- Holds three LR44 cells (11.6 x 5.4 mm each, end to end) in a toy's belly, and carries the circuit board. Cells go in from below.
- Datum: the middle of the stack's axis, which runs fore and aft.
- Spring contacts, 0.2 mm thick and 12.1 wide, back onto planes 8.5 mm ahead and behind. Each has a 1.2 mm leg rising to the board, 3 mm off centre: right in front, left behind.
- Board's underside: 8.2 mm up. Screw hole of 1.9 mm, 6 back and 5.2 right; locating hole of 1.8 mm, 7.8 forward and 5.4 left.
- An M2 nut for the door, 12.8 mm back, its underside 2 mm down. A shelf of the body covers it.
- The body grips from both sides in gaps between 3.3 and 4.7 mm down, 5.7 forward, reaching 8.9 out.
- Room elsewhere: 7.4 mm each side, 10.8 fore and aft, 3.3 round the nut's axis. Door: 6.2 down.
- Higher than the door stand its two tabs (4.5 to 7.2 out on each side, 6.3 to 10.2 forward, up to 4.85 down), its boss of 6.2 mm on the nut's axis (up to 4.4 down), its two ribs beside the cells (4.6 to 5.8 out, from 6.8 forward to 7.5 back, up to 4.2 down), its two low ribs under the cells (2 to 3 out, from 7.1 forward to 7.1 back, up to 5.6 down), and two shelves of the body under the box's rear corners (from 4.6 out and 9.7 back, up to 4.7 down).
- Contact force: up to 2.2 N.
- 300,000 yearly.

Everything here hangs on one axis, so a single moulding should hold cells, contacts, nut and board in place. ABS is stiff enough for 2.2 N, and injection moulding forms all of it.

The pocket is a vault of 6 mm radius, which leaves a 11.6 mm cell 0.2 mm all round, and it is 17 mm long for a stack of 16.2. The wall over the cells is about 1.2 mm. The end walls are 2 mm thick and back the contacts; slots in the roof let their legs through to the board. Low down, the rear wall thins to between 0.8 and 1 mm to clear the door's boss and the body's shelves, and the front corners are cut away over the door's tabs.

Two posts of 3.6 mm rise to the board. One has a pilot for a tapping screw and the other a 1.6 mm peg, so one screw fixes the board squarely.

A lug behind the pocket has a hexagonal recess, 4.1 mm across flats. The nut drops in from above, and the body's shelf then keeps it there. Ledges reaching 8.6 mm to each side slip into the body's gaps, so the box needs no screws of its own.

The model, in CadQuery:

```python
"""Battery box. x runs aft, y to the right and z up; the middle of the stack's axis lies at x = 8.2, y = 0, z = 15.8."""

import math
import cadquery as cq

DRAFT = 0.7
PLAY = 0.1  # between mouldings that nest
PILOT_D = 1.35
BOSS_D = 3.6
PEG_D = 1.6
LEAD_IN = 0.4  # chamfer on the peg
FAR = 80  # reach of a cut that goes right through
STEP_X = (-3.8, 20.2)
STEP_HALF = 8.6
STEP_Z = 8.4
STEP_WALL = 1.2
CELL_Z = 15.8
POCKET_X, POCKET_R, BOX_X, BOX_Z = (-0.3, 16.7), 6, (-2.3, 18.7), 9.6  # a cell that is pushed home can't overbend a contact
REST_X, REST_OUT = 17.9, 4.6
LEDGE_X, LEDGE_Z, LEDGE_OUT = (0, 6), (11.2, 12.4), 8.6
DOOR_SCREW_X, DOOR_SEAT_Z, NUT_Z, LOBE_R = 21, 10, 13.8, 3.2
SILL_X = -0.2
DOOR_TAB_Y = (4.5, 7.2)
NUT = (4, 1.6)  # ISO 4032 M2: across flats, height
RETAINER = (4.4, 1.6, 0.5)  # washer that keeps the door's screw in the door: outside, bore, thickness
CONTACT_Z = 9.7
CONTACT_LEG_Y = 3
CONTACT_LEG_W = 1.2
BOARD_Z = 24
BOARD_SCREW = (14.2, 5.2)
BOARD_PEG = (0.4, -5.4)
tan = lambda degrees: math.tan(math.radians(degrees))


def post(start, end, d, draft=DRAFT):
    """A round post or hole, d across at its start, that widens toward its end."""
    start, axis = cq.Vector(*start), cq.Vector(*end) - cq.Vector(*start)
    if draft:
        solid = cq.Solid.makeCone(d / 2, d / 2 + axis.Length * tan(draft), axis.Length, start, axis)
    else:
        solid = cq.Solid.makeCylinder(d / 2, axis.Length, start, axis)
    return cq.Workplane(obj=solid)


def peg(tip, root, d, draft=DRAFT):
    """A post with a lead-in at its tip."""
    return post(tip, root, d, draft).intersect(post(tip, root, d - 2 * LEAD_IN * tan(30), 30))


def block(plane, xs, ys, zs, draft=DRAFT):
    """A rib or pocket over xs and ys of a plane, true at zs[0], that widens toward zs[1]."""
    length, width = xs[1] - xs[0], ys[1] - ys[0]
    growth = 2 * abs(zs[1] - zs[0]) * tan(draft)
    return (
        cq.Workplane(plane)
        .workplane(offset=zs[0])
        .center(sum(xs) / 2, sum(ys) / 2)
        .rect(length, width)
        .workplane(offset=zs[1] - zs[0])
        .rect(length + growth, width + growth)
        .loft(ruled=True)
    )


LUG_Z = DOOR_SEAT_Z + 0.9 + RETAINER[2]
CONTACTS = [cq.Plane((x, side * CONTACT_LEG_Y, CONTACT_Z), (side, 0, 0), (0, 0, 1)) for x, side in zip(POCKET_X, (1, -1))]  # minus, plus


def vault(r, xs):
    """A round roof over the cells' axis on walls with draft, true at the roof's crown and longer toward the rim."""
    drop = CELL_Z - STEP_Z
    y, z = r * math.cos(math.radians(DRAFT)), CELL_Z + r * math.sin(math.radians(DRAFT))
    return (
        cq.Workplane("YZ", origin=(xs[0] - 1, 0, 0))
        .moveTo(y, z)
        .threePointArc((0, CELL_Z + r), (-y, z))
        .lineTo(-r - drop * tan(DRAFT), STEP_Z)
        .lineTo(r + drop * tan(DRAFT), STEP_Z)
        .close()
        .extrude(xs[1] - xs[0] + 2)
        .intersect(block("XY", xs, (-FAR, FAR), (CELL_Z + r + 0.01, 0)))
    )


half = STEP_HALF - STEP_WALL - PLAY - (CELL_Z - BOX_Z) * tan(DRAFT) - 0.05
box = vault(half, BOX_X)
for at in (BOARD_SCREW, BOARD_PEG):
    boss = post((*at, BOARD_Z), (*at, CELL_Z), BOSS_D)
    box = box.union(boss.intersect(block("XY", (-FAR, FAR), (-half + 0.12, half - 0.12), (BOARD_Z, CELL_Z))))
box = box.union(peg((*BOARD_PEG, BOARD_Z + 1.4), (*BOARD_PEG, BOARD_Z), PEG_D, 0))

ledge = (
    cq.Workplane("XY", origin=(sum(LEDGE_X) / 2, 0, LEDGE_Z[0]))
    .rect(LEDGE_X[1] - LEDGE_X[0], 2 * LEDGE_OUT)
    .extrude(LEDGE_Z[1] - LEDGE_Z[0])
    .edges("|Z")
    .fillet(0.6)
)
# the lug for the door's nut
lug = (
    cq.Workplane("XY", origin=(DOOR_SCREW_X - 2, 0, LUG_Z))
    .slot2D(4 + 2 * LOBE_R, 2 * LOBE_R)
    .extrude(NUT_Z + NUT[1] - LUG_Z, taper=DRAFT)
)
above_rim = cq.Workplane("XY", origin=(0, 0, BOX_Z)).box(2 * FAR, 2 * FAR, FAR, centered=(True, True, False))
box = box.union(ledge).union(lug).intersect(above_rim)

box = box.cut(vault(POCKET_R, POCKET_X))
nut = (
    cq.Workplane(cq.Plane((DOOR_SCREW_X, 0, NUT_Z), (0, 1, 0), (0, 0, 1)))
    .polygon(6, (NUT[0] + PLAY) / math.cos(math.radians(30)))
    .extrude(2)
)
box = box.cut(nut)
box = box.cut(post((DOOR_SCREW_X, 0, BOX_Z), (DOOR_SCREW_X, 0, NUT_Z), 2.4, 0))
box = box.cut(post((*BOARD_SCREW, BOARD_Z), (*BOARD_SCREW, CELL_Z), PILOT_D, 0))
for side in (1, -1):  # for the body's shelves at the rear
    box = box.cut(block("XY", (REST_X - 2 * PLAY, STEP_X[1]), sorted((side * (REST_OUT - 2 * PLAY), side * STEP_HALF)), (LEDGE_Z[0], STEP_Z)))
    box = box.cut(block("XY", (STEP_X[0], SILL_X + 5), sorted((side * (DOOR_TAB_Y[0] - 2 * PLAY), side * STEP_HALF)), (LEDGE_Z[0], STEP_Z)))  # for the door's tabs
box = box.cut(block("XY", (DOOR_SCREW_X - LOBE_R + 0.03, STEP_X[1]), (-LOBE_R, LOBE_R), (LUG_Z, STEP_Z)))  # for the door's boss
for plane in CONTACTS:  # for the contacts' legs
    box = box.cut(block(plane, (0.02, 1.2), (-CONTACT_LEG_W / 2 - 0.15, CONTACT_LEG_W / 2 + 0.15), (BOARD_Z - CONTACT_Z - 1, CELL_Z - CONTACT_Z + 2)))

result = box
```
